Two upright rods guide a plate that rises 60 mm beside a roller deck and stops cartons. Heights are from the deck plate below: each rod slides in two dry 16 mm plain bushes in blocks 44 mm long, centred at 86 and 168 mm, and carries the 5 mm thick plate on its top end, through a 9 mm hole; the plate's underside travels from 204 to 264 mm. When the plate is up, a carton pushes each rod's share, 200 N, sideways at a height of 367 mm. The robot works indoors, its guides get no grease, and 800 rods are needed a year.

Dry bushes want a hard, smooth rod, so I start from hardened 16 mm shaft steel, which is bought to size. Only the ends are worked: sawn, turned to length, chamfered and threaded.

The length is 200 mm. With the plate up, the rod's foot is at 264 − 200 = 64 mm, level with the lower block's underside, so the bush is filled. With the plate down, the foot is 4 mm above the deck plate. A rod longer than 204 mm would strike it.

Bending is greatest at the upper bush: 200 N × (367 − 168) mm = 39.8 N m. On a 16 mm section of 402 mm³ that is 99 MPa, low for this steel.

The top has an M8 thread 18 mm deep, drilled on to 22 mm for the tap; an M8 × 20 screw through the plate uses 15 mm of it. The foot has a 1 mm chamfer, to enter the bushes without scraping their liners.

The part in FreeCAD (millimetres):

```python
"""Stop rod. Origin in the middle of its top end, z up: 204 mm above the deck plate when the stop is down."""

import FreeCAD as App
import Part
from FreeCAD import Vector

LEAD = 0.5  # chamfer of the top end's outer edge
GUIDE_D = 16
GUIDE_L = 200
GUIDE_TAP = 18


def turned(*points):
    """Half section (radius, z) of a round piece."""
    corners = [Vector(x, 0, z) for x, z in points]
    return Part.Face(Part.makePolygon(corners + corners[:1]))


r = GUIDE_D / 2
section = turned(
    (0, -GUIDE_L),
    (r - 1, -GUIDE_L),
    (r, 1 - GUIDE_L),
    (r, -LEAD),
    (r - LEAD, 0),
    (4, 0),
    (4, -GUIDE_TAP),
    (3.4, -GUIDE_TAP),
    (3.4, -GUIDE_TAP - 4),
    (0, -GUIDE_TAP - 4),
)
rod = section.revolve(Vector(0, 0, 0), Vector(0, 0, 1), 360)

result = rod
Part.show(result)
```
